The leg connects a cart's in-wheel drive with its steering pivot.

Datum: the wheel's axis; x along the cart, z up.

- Drive: a barrel 116 mm across passes inboard through the leg. Its flange, 164 mm across, sits on the outboard face, with four M10 screws on a 142 mm circle at 45°.
- Pivot block on the inboard face: M8 screws at x ±42, z 82 and 102.
- Steering horn, welded to the inboard face under a line from (−47, 215) to (−109, 155). Its ball is at x −115, z 180, and is pulled crosswise with up to 2.1 kN.
- Steering stops: the kingpin stands at x 0, 33 mm inboard of the inboard face, and a kerb strike turns the wheel about it to its lock. At 36° one way the horn's post, welded to the inboard face at x −52 to −47, z 124 to 210, meets a stop at z 139. At 31° the other way the hood, welded to the same face along (53, 106), (86, 106), (106, 86) and (106, 52), meets the steering box.
- The tyre's side runs 6.5 mm off the outboard face; the rim, which reaches 119 mm from the axis, stands 12 mm off. The ground is 201 mm below the axis; 80 mm must stay clear.
- Wheel load 1.1 kN, and 4.5 kN fore and aft in a kerb strike, both 71 mm outboard of the leg's middle; in a skid, 0.77 kN sideways at the ground.

800 a year.

With 6.5 mm to the tyre there is no room for ribs outboard, so the leg is one flat plate, laser cut from 9.53 mm S355. The drive's screws go in from inboard, the pivot's from outboard, where their 8 mm heads clear the rim by 4 mm.

Below the pivot block, the worst section lies between the drive's screws and the pivot's, where the plate is 221 mm wide. A kerb strike twists it with 4.5 kN × 70.7 mm = 318 N m, which gives 318,000 / (221 × 9.53² / 3) = 48 MPa in shear. Weight and a side skid bend it with 78 + 209 = 287 N m, or 86 MPa. But the load passes between screws 100 and 84 mm apart, so the plate's outer parts help little. Over the 104 mm of the pivot block alone the stresses are 101 MPa in shear and 182 MPa in bending, which S355 still bears.

The bottom follows the drive in a wide curve and ends 112 mm below the axis, 89 mm above the ground.

On one side the plate rises as a fin, 62 mm wide, whose sloping top edge follows the horn. The tie rod's pull bends the fin at its root, 66 mm below the ball, with 2,100 × 66 / (62 × 9.53² / 6) = 148 MPa. The ball lies 37 mm to the side of the fin's middle, so the pull also twists the fin, with 2,100 × 37 / (62 × 9.53² / 3) = 41 MPa in shear. Together that is 164 MPa, even if nothing else helped. The barrel's hole is 116.5 mm.

A kerb strike is harder on the fin. At the 36° lock the tyre's middle is 108.5 × cos 36° = 88 mm to the side of the kingpin, and the horn's post meets its stop 49 mm from it, with 4.5 kN × 88 / 49 = 8.1 kN. This acts 25 mm above the fin's root and 29 mm from its middle: 216 MPa in bending and 125 MPa in shear, or 306 MPa together, even if the tie rod took none of it. The steel yields at 355 MPa, so the fin holds, with little to spare. At the other lock the hood takes 4.5 kN × 93 / 73 = 5.7 kN, and bends the plate less.

The model, in FreeCAD:

```python
"""Leg plate, drawn flat: x along the cart and y up from the wheel's axis (the brief's z), with the plate's middle at z 0."""

import math
import FreeCAD as App
import Part
from FreeCAD import Vector

LEG_T = 9.53
CLEAR = {3: 3.4, 4: 4.5, 5: 5.5, 6: 6.6, 8: 9, 10: 11, 12: 13.5, 16: 16.5, 20: 20.5}
TYRE_D = 402
WHEEL_Z = TYRE_D / 2
BLOCK_BOLTS = [(x, z) for x in (-42, 42) for z in (283, 303)]
LEG_R, LEG_TOP = 112, 114
HORN_PEAK = (-47, 215)
HORN_FOOT = (-109, 155)
BARREL_D = 116
MOUNT_PCD = 142


def polar(diameter, count, start=0):
    return [(diameter / 2 * math.cos(a), diameter / 2 * math.sin(a)) for a in (math.radians(start + 360 * k / count) for k in range(count))]


def outline(z, corners):
    """A polygon of (u, v, corner radius)."""
    points = [Vector(u, v, z) for u, v, r in corners]
    arcs = []
    for i, p in enumerate(points):
        r = corners[i][2]
        back = (points[i - 1] - p).normalize()
        ahead = (points[(i + 1) % len(points)] - p).normalize()
        half = back.getAngle(ahead) / 2
        setback = r / math.tan(half)
        middle = p + (back + ahead).normalize() * (r / math.sin(half) - r)
        arcs.append((p + back * setback, middle, p + ahead * setback))
    edges = []
    for i, (start, middle, end) in enumerate(arcs):
        edges.append(Part.Arc(start, middle, end).toShape())
        edges.append(Part.LineSegment(end, arcs[(i + 1) % len(arcs)][0]).toShape())
    return Part.Face(Part.Wire(edges))


def pins(diameter, places=((0, 0),), reach=20):
    return [Part.makeCylinder(diameter / 2, 2 * reach, Vector(x, y, -reach)) for x, y in places]


MOTOR_BOLTS = polar(MOUNT_PCD, 4, 45)

plate = outline(-LEG_T / 2, [(HORN_FOOT[0], -LEG_R, 95), (LEG_R, -LEG_R, 95), (LEG_R, 88, 15), (88, LEG_TOP, 15), (HORN_PEAK[0], LEG_TOP, 5), (*HORN_PEAK, 2), (*HORN_FOOT, 10)]).extrude(Vector(0, 0, LEG_T))
plate = plate.cut(pins(BARREL_D + 0.5))
plate = plate.cut(pins(CLEAR[10], MOTOR_BOLTS))
plate = plate.cut(pins(CLEAR[8], [(x, z - WHEEL_Z) for x, z in BLOCK_BOLTS]))

result = plate
Part.show(result)
```
